The right wing of an 1,800 mm survey airplane needs its roll-control surface, 3,000 a year. It turns 20° up and down about a straight line on the wing's upper skin, 477 mm long. From that line to the trailing edge the wing measures 68 mm at the inner end and 47 mm at the outer; at the line it is 20 mm thick inboard and 14 mm outboard, and the trailing edge is 2.8 mm. Hinge tape, 19 mm wide and 0.06 mm thick, lies centred along the line. A control horn is bonded in from below, 139 mm from the inner end and 22 mm behind the line, by a tang 20 mm long, 5.5 mm deep and 2 mm thick; at stall the servo pulls on it with 16 N. It must be light and leave no step in the skin.

Moulded foam gives the wing's own section at little weight, and a solid piece this thin needs no spar.

The tape joins wing and surface at the upper skin, so everything below swings forward when the trailing edge goes down. The front face therefore slopes back at 24° under the hinge, which leaves 4° beyond the 20° throw. The gap at the hinge is 1 mm, and 1.5 mm at each end, so the foam doesn't rub.

The tape lies on the plain skin, where it stands up by no more than its own 0.06 mm. A flat seat 0.4 mm deep would take it below the surface, but would leave a step at the seat's rear edge, from about 0.1 mm inboard to 0.45 mm outboard, and the brief allows none. The wing's designer is asked to leave out the wing's half of such a seat too, 0.4 mm deep at the hinge line and 9.7 mm wide, so that both skins meet level under the tape.

The horn's slot is 2.2 x 20.4 mm and about 5.7 mm deep, which leaves room for glue round the tang. The end faces have 1° of draft for the mould.

The model, in FreeCAD:

```python
"""Right aileron, where it sits in the airplane.

x runs from the airplane's middle toward the left wing, y aft from the wing root's leading edge, z up from the belly.
The left aileron is built and then mirrored, so the inner end of the hinge line lies at x = -275, y = 185.5.
"""

import math
import FreeCAD as App
import Part
from FreeCAD import Vector

GLUE = 0.1
DRAFT = 1
EDGE = 2.8  # thickness of every trailing edge
JOINT_X = 124.5
RIB_WIDTH = 12.5
ROOT = (JOINT_X + RIB_WIDTH, 0, 262, 140, 126.5, 10.5, 35)
TIP = (860, 31, 219, 140, 138, 6.5, 21)
AILERON_ENDS = (275, 185.5), (752, 178)  # hinge line in plan
BEVEL = 24
HINGE_GAP = 1
END_GAP = 1.5
AILERON_HORN_X = 139
HORN_THICK = 2
HORN_TANG = (20, 5.5)
HORN_SETBACK = 18
HORN_MIDDLE = 4


def slope(degrees):
    return math.tan(math.radians(degrees))


def pocket(x, y, z, width, length, depth, draft=DRAFT):
    """A drafted block upward from the point, width by length at its far end."""
    outlines = []
    for rise, more in ((0, depth * slope(draft)), (depth, 0)):
        a, b = width / 2 + more, length / 2 + more
        outlines.append([(x - a, y - b, z + rise), (x + a, y - b, z + rise),
                         (x + a, y + b, z + rise), (x - a, y + b, z + rise)])
    return ruled(*outlines)


def ruled(*outlines):
    wires = [Part.makePolygon([Vector(*p) for p in points + points[:1]]) for points in outlines]
    return Part.makeLoft(wires, True, True)


def row_at(place):
    """The wing's section at a place, in a straight line between root and tip."""
    return [u + (v - u) * (place - ROOT[0]) / (TIP[0] - ROOT[0]) for u, v in zip(ROOT, TIP)]


def skin_z(row, y, side):
    """Height of an aerofoil's upper (1) or lower (-1) skin: a NACA four-digit section with a blunt trailing edge."""
    _, lead, trail, z_lead, z_trail, camber, thick = row
    f = min(max((y - lead) / (trail - lead), 0), 1)
    arch = camber * (1 - ((f - 0.4) / (0.4 if f < 0.4 else 0.6)) ** 2)
    half = 5 * thick * (0.2969 * f ** 0.5 - 0.126 * f - 0.3516 * f ** 2 + 0.2843 * f ** 3 - 0.1036 * f ** 4) + EDGE / 2 * f
    return z_lead + (z_trail - z_lead) * f + arch + side * half


def skin_angle(row, y, side):
    return math.degrees(math.atan((skin_z(row, y + 5, side) - skin_z(row, y - 5, side)) / 10))


def aerofoil(row):
    """The section's outline."""
    x, lead, trail = row[:3]
    points = []
    for k in range(-14, 15):
        y, side = lead + (trail - lead) * (k / 14) ** 2, 1 if k < 0 else -1
        points.append(Vector(x, y, skin_z(row, y, side)))
    curve = Part.BSplineCurve()
    curve.interpolate(Points=points, Parameters=[float(k) for k in range(29)])
    return Part.Wire([curve.toShape(), Part.makeLine(points[-1], points[0])])


# Places of the hinge and the horn
a, b = (Vector(x, y, skin_z(row_at(x), y, 1)) for x, y in AILERON_ENDS)  # on the skin, as the tape is
length = (b - a).Length
along = (b - a) / length
normal = Vector(0, 0, 1) - along * along.z
hinge = App.Placement(a, App.Rotation(along, normal.cross(along), normal, "ZXY"))

foot_at = hinge.multVec(Vector(AILERON_HORN_X, 0, 0))
row = row_at(foot_at.x)
foot = skin_z(row, foot_at.y + HORN_SETBACK, -1) - foot_at.z - GLUE
tilt = App.Rotation(Vector(1, 0, 0), skin_angle(row, foot_at.y + HORN_SETBACK, -1))
horn = hinge * App.Placement(Vector(AILERON_HORN_X, HORN_SETBACK, foot), tilt)


def outline():
    """What the surface takes of the panel: bevelled under the hinge, drafted at its ends."""
    outlines = []
    for z in (1, -30):
        m, front = END_GAP / 2 + (1 - z) * slope(DRAFT), HINGE_GAP / 2 - z * slope(BEVEL)
        outlines.append([(m, front, z), (length - m, front, z), (length - m, 100, z), (m, 100, z)])
    return ruled(*outlines).transformed(hinge.toMatrix())


def horn_slot():
    slot = pocket(0, HORN_MIDDLE, -2, HORN_THICK + 0.2, HORN_TANG[0] + 0.4, HORN_TANG[1] + 2.3)
    return slot.transformed(horn.toMatrix())


def wing_skin():
    return Part.makeLoft([aerofoil(ROOT), aerofoil(TIP)], True, True)


def make_left_aileron():
    return outline().common(wing_skin()).cut(horn_slot())


result = make_left_aileron().mirror(Vector(0, 0, 0), Vector(1, 0, 0))
Part.show(result)
```
